A field rover's bolted portal frame needs one straight member for all its level positions: between the posts, along both sides, and at the feet.

- Across the machine it fits between post faces 1,500 mm apart.
- Along the machine it meets 45 mm square posts centred 727.5 mm either side of its middle, and ends flush with their outer faces.
- Brackets, film clips and cable clips must fasten anywhere along all four faces, without drilling. Their sprung nuts are 17 mm wide and 5.4 mm thick, with a 9.6 mm nose; bracket tabs are 9.8 mm wide.
- Open ends take push-in caps with a barbed stem, 9.1 mm across when free and made for an 8.5 mm bore.
- Worst loads: three sideways film pulls of 110 N, 364 mm apart over a 1,455 mm span; or 250 N, doubled in ruts, from a post standing 167.5 mm beyond the support.
- Outdoors, rain and sun. 55 a year.

Both directions ask for the same 1,500 mm, so one saw stop serves every place. I take a light 45 x 45 extrusion in 6063-T6, sawn square and anodised.

Its four slots are 10.1 mm wide, which guides the 9.6 mm nut noses and the 9.8 mm tabs. The chamber behind is 20 mm wide for the 17 mm nuts, under lips 2.6 mm thick. The round core has an 8.5 mm bore for the caps. Hollow corners with 1.4 mm walls keep the metal far from the axis, where it stiffens most.

The section has about 10 cm⁴. The film's pulls bend it with 110 N x 1,455 mm / 2 = 80 N m, which is 18 MPa and about 2.4 mm of bow. The post's 500 N x 167.5 mm in a rut gives 84 N m, or 19 MPa. Both are far below yield, so stiffness and fastening set the section, not strength.

CAD program (FreeCAD, mm):

```python
"""Rail. Drawn upright along z from one sawn end; its middle is at z = 750."""

import math
import FreeCAD as App
import Part
from FreeCAD import Vector

BOTH = (-1, 1)
SECTION = 45
HALF = SECTION / 2
CORNER_R = 3
SLOT_W = 10.1  # the 10 slot is extruded 10 to 10.2
LIP, CHAMBER_W, WEB, WALL = 2.6, 20, 1.6, 1.4
CORE_D, CORE_BORE = 12.5, 8.5  # the bore is the tap size of M10
RAIL_L = 1500


def sin(angle):
    return math.sin(math.radians(angle))


def corners(size):
    """The four holes of a rectangular pattern."""
    return [(a * size[0] / 2, b * size[1] / 2) for a in BOTH for b in BOTH]


def rounded_square(size, radius):
    """A square face with round corners, centred on the origin."""
    half = size / 2
    flat = half - radius
    mid = flat + radius * sin(45)
    side = Part.makeLine(Vector(half, -flat, 0), Vector(half, flat, 0))
    corner = Part.Arc(Vector(half, flat, 0), Vector(mid, mid, 0), Vector(flat, half, 0)).toShape()
    edges = []
    for i in range(4):
        edges += [e.rotated(Vector(0, 0, 0), Vector(0, 0, 1), 90 * i) for e in (side, corner)]
    return Part.Face(Part.Wire(edges))


def slot():
    """The slot on the +x side, with its floor on the round core."""
    skew = WEB / 2 / sin(45)
    core_r = CORE_D / 2
    # where the side of the diagonal web runs into the core
    angle = math.radians(45) - math.asin(WEB / 2 / core_r)
    x, y = core_r * math.cos(angle), core_r * math.sin(angle)
    outline = Part.makePolygon([
        Vector(x, -y, 0),
        Vector(CHAMBER_W / 2 + skew, -CHAMBER_W / 2, 0),
        Vector(HALF - LIP, -CHAMBER_W / 2, 0),
        Vector(HALF - LIP, -SLOT_W / 2, 0),
        Vector(HALF, -SLOT_W / 2, 0),
        Vector(HALF, SLOT_W / 2, 0),
        Vector(HALF - LIP, SLOT_W / 2, 0),
        Vector(HALF - LIP, CHAMBER_W / 2, 0),
        Vector(CHAMBER_W / 2 + skew, CHAMBER_W / 2, 0),
        Vector(x, y, 0),
    ])
    floor = Part.Arc(Vector(x, y, 0), Vector(core_r, 0, 0), Vector(x, -y, 0)).toShape()
    return Part.Face(Part.Wire(outline.Edges + [floor]))


def profile():
    """The extrusion's section: four slots, four hollow corners and a round core on diagonal webs."""
    void = HALF - CHAMBER_W / 2 - 2 * WALL
    cuts = [slot().rotated(Vector(0, 0, 0), Vector(0, 0, 1), 90 * i) for i in range(4)]
    cuts.append(Part.Face(Part.Wire([Part.makeCircle(CORE_BORE / 2)])))
    for x, y in corners([SECTION - 2 * WALL - void] * 2):
        cuts.append(rounded_square(void, CORNER_R - WALL).translated(Vector(x, y, 0)))
    return rounded_square(SECTION, CORNER_R).cut(cuts).Faces[0]


length = RAIL_L

result = profile().extrude(Vector(0, 0, length))
Part.show(result)
```
